This piece closes the end of a folded steel rail and lets it be bolted to a corner post, in a frame that is lifted by the rail.

From the middle of the rail's top edge, at its end:
- the rail is a channel 101.6 wide, 40 deep and 6 thick, open downward;
- the post's flat face is 13 away, with a 1 mm shim, 74 wide, in between;
- the post's other leg stands 50.8 to one side of the middle, and a rolled root fillet of R13 joins it to the flat face;
- one M20 bolt runs along the rail's length, 43 below the top;
- a lifting eye on the rail pulls 4,450 N upward.

The piece must be permanently fixed to the rail. It may be fitted at either end of a rail, at the front or the rear. 600 a year.

Post and shim leave 12 mm, so I use 12 mm S235 flat, which welds to the rail and is only sawn and drilled.

At the rail it needs the full 101.6 width for the weld. At the post that width would run into the R13 fillet. Both edges are therefore mitred at 45°, down to 77.6 at the post's side. That puts the edge 50.8 - 38.8 = 12 from the other leg, where the fillet has all but run out, and the shim lifts the plate 1 mm clear of the rest. With both edges mitred, one piece suits all four corners.

The bolt's axis lies below the channel's 40 mm flanges, so the plate hangs down to 64 and leaves 10 mm under the 22 mm hole. Bearing pressure from the lift is 4,450 / (20 × 12) = 19 MPa.

The model, in CadQuery:

```python
"""Rail end. The wide face is welded to the rail, and the narrow one bears on the shim."""

import cadquery as cq

CLEAR = {3: 3.4, 4: 4.5, 6: 6.6, 10: 11, 12: 14, 16: 17.5, 20: 22}  # clearance holes by thread
TOP_Z = 1800
RAIL_W = 101.6
RAIL_END_H = 64
RAIL_END_T = 12
SIDE_BOLT_Z = 1757

half, narrow = RAIL_W / 2, RAIL_W / 2 - RAIL_END_T

result = (
    cq.Workplane("XY")
    .polyline([(0, -half), (RAIL_END_T, -narrow), (RAIL_END_T, narrow), (0, half)])
    .close()
    .extrude(-RAIL_END_H)
    .copyWorkplane(cq.Workplane("YZ", origin=(0, 0, SIDE_BOLT_Z - TOP_Z)))
    .circle(CLEAR[20] / 2)
    .cutBlind(RAIL_END_T)
)
```
